This is the long side member of a bed chassis, two per bed, 8,000 a year. Take its mid-length and mid-height as datum, with x toward the foot.

- The chassis is 1,966 mm long overall, and the rail runs its full length.
- End members, 60 mm high, butt against its inner face at x = ±968. A cross member of the same height does so at x = 235.
- A seat beam lies across its top at x = -95.
- Supports for the deck are welded to its inner face at x = -707, 600, 675 and 856.
- Leg plates are welded underneath, with the leg axes at x = ±940.
- A padded surround board lies against its outer face. It is held by M6 flanged screws at x = ±300 and ±800, at mid-height. They are driven from inside the chassis, and their flanges are 13.6 mm across. The board's nuts may sit a millimetre off.

Allow 500 Nm of vertical bending near the middle. It is welded, then powder coated, for indoor use.

Bending in one plane and flush joints 60 mm high suit a hollow section set on edge: S355, 60 x 30 x 1.5 mm, 1,966 long. Its section modulus is about 3,940 mm³, so 500 Nm gives 127 MPa, of 355. A 2 mm wall would add 1.2 kg per rail without need.

The surround screws are short, so they cannot clamp through the whole tube. Each passes through a 17 mm hole in the inner wall, which lets the 13.6 mm flange in, and bears on the inside of the outer wall. The hole there is 9 mm, so an M6 screw can shift 1.5 mm either way to find its nut, and the flange still covers the hole. All the holes lie at mid-height, where bending stress is lowest.

The rail is sawn square and drilled in a jig.

The part in CadQuery (millimetres):

```python
"""Side rail."""

import cadquery as cq

BED_L = 2030
RAIL_T = 32
IN_X = BED_L / 2 - RAIL_T
TUBE = 30
WIDE = 60
THIN_WALL = 1.5
FLOAT_HOLE, HEAD_HOLE = 9, 17  # an M6 flange screw floats in these to find its T-nut
SIDE_SCREWS = (-800, -300, 300, 800)
length = 2 * IN_X
width = TUBE
height = WIDE
wall = THIN_WALL
across = SIDE_SCREWS

bore = (
    cq.Workplane("XY")
    .box(length, width - 2 * wall, height - 2 * wall)
    .edges("|X")
    .fillet(wall)
)

part = (
    cq.Workplane("XY")
    .box(length, width, height)
    .edges("|X")
    .fillet(2 * wall)
    .cut(bore)
    .copyWorkplane(cq.Workplane("XZ", origin=(0, -width / 2, 0)))
    .pushPoints([(x, 0) for x in across])
    .cboreHole(FLOAT_HOLE, HEAD_HOLE, 2 * wall)
)

result = part
```
